- Takes torque from an elbow drive's shaft to a crank that carries the forearm. One stays on each shaft end; the crank is moved between them.
- Datum: shaft axis, inner face against the shaft's shoulder.
- Shaft end: 13.9 mm square, 5.5 mm long, on a 20 mm shaft, with an M8 screw and a 24 mm washer.
- Crank: a seat 40.2 mm wide and 3 mm deep, beginning 30 mm from the axis. Two M6 screws at 44 mm, ±10 mm, reach 6 mm into this part and are undone often.
- 45 N m about the shaft, with up to 500 N along the lever, acting 73 mm to one side.
- The unused lever is in the patient's reach.
- 500 a year.

Threads that are used at every change of arm, and a square that takes 45 N m, call for steel; a bare part in reach of patients calls for stainless. The lever is therefore laser-cut from 6 mm plate of duplex stainless 2205, with the 14 mm square broached and two M6 threads through the full thickness.

At 6 mm it stands 0.5 mm proud of the shaft's square, so screw and washer clamp it against the shoulder.

It is 40 mm wide to fill the crank's seat, whose sides then help carry the torque. The sideways load governs: 500 N × 73 mm over 40 × 6²/6 = 240 mm³ is about 150 MPa. The torque adds about 28, which makes 180 MPa where the lever is whole, within the 205 of common 304. Beside the square only 26 mm of its width is left: 26 × 6²/6 = 156 mm³ gives about 234 MPa, and with 29 from the torque 263. The shaft's shoulder and the washer reach only 3 and 5 mm past the square, too little to relieve it of the excess. In 304 the lever would thus be 58 MPa over its yield point and might stay bent. Hence the 2205: it yields at 450 MPa, 1.7 times the 263, with the plate still 6 mm thick.

The shaft end is a 20 mm radius and the far corners are rounded to 6 mm, so the free lever's outline has no sharp corner. Its edges on both faces would come sharp from the laser, where a patient can touch them, so they are chamfered by 0.5 mm all round. That leaves the crank's seat 2.5 mm of the lever's sides to bear on.

CAD program (build123d, mm):

```python
"""Hub lever."""

from functools import cache
from build123d import *

SQUARE = 14
LEVER_W, LEVER_L, LEVER_T, LEVER_SCREW = 40, 58, 6, (10, 44)
CUT = Mode.SUBTRACT


@cache
def make_hub_lever():  # one on each end of the elbow shaft: the crank goes on the side of the arm that is treated
    with BuildPart() as lever:
        with BuildSketch() as outline:
            Rectangle(LEVER_L, LEVER_W, align=(Align.MIN, Align.CENTER))
            fillet(outline.vertices().group_by(Axis.X)[-1], 6)
            Circle(LEVER_W / 2)
            Rectangle(SQUARE, SQUARE, mode=CUT)
            with Locations(*[(LEVER_SCREW[1], s * LEVER_SCREW[0]) for s in (-1, 1)]):
                Circle(6 / 2, mode=CUT)
        extrude(amount=LEVER_T)  # duplex stainless 2205: 304 would yield beside the square
        chamfer([e for face in lever.faces().filter_by(Axis.Z) for e in face.outer_wire().edges()], 0.5)  # the free lever is in the patient's reach
    return lever.part


result = make_hub_lever()
```
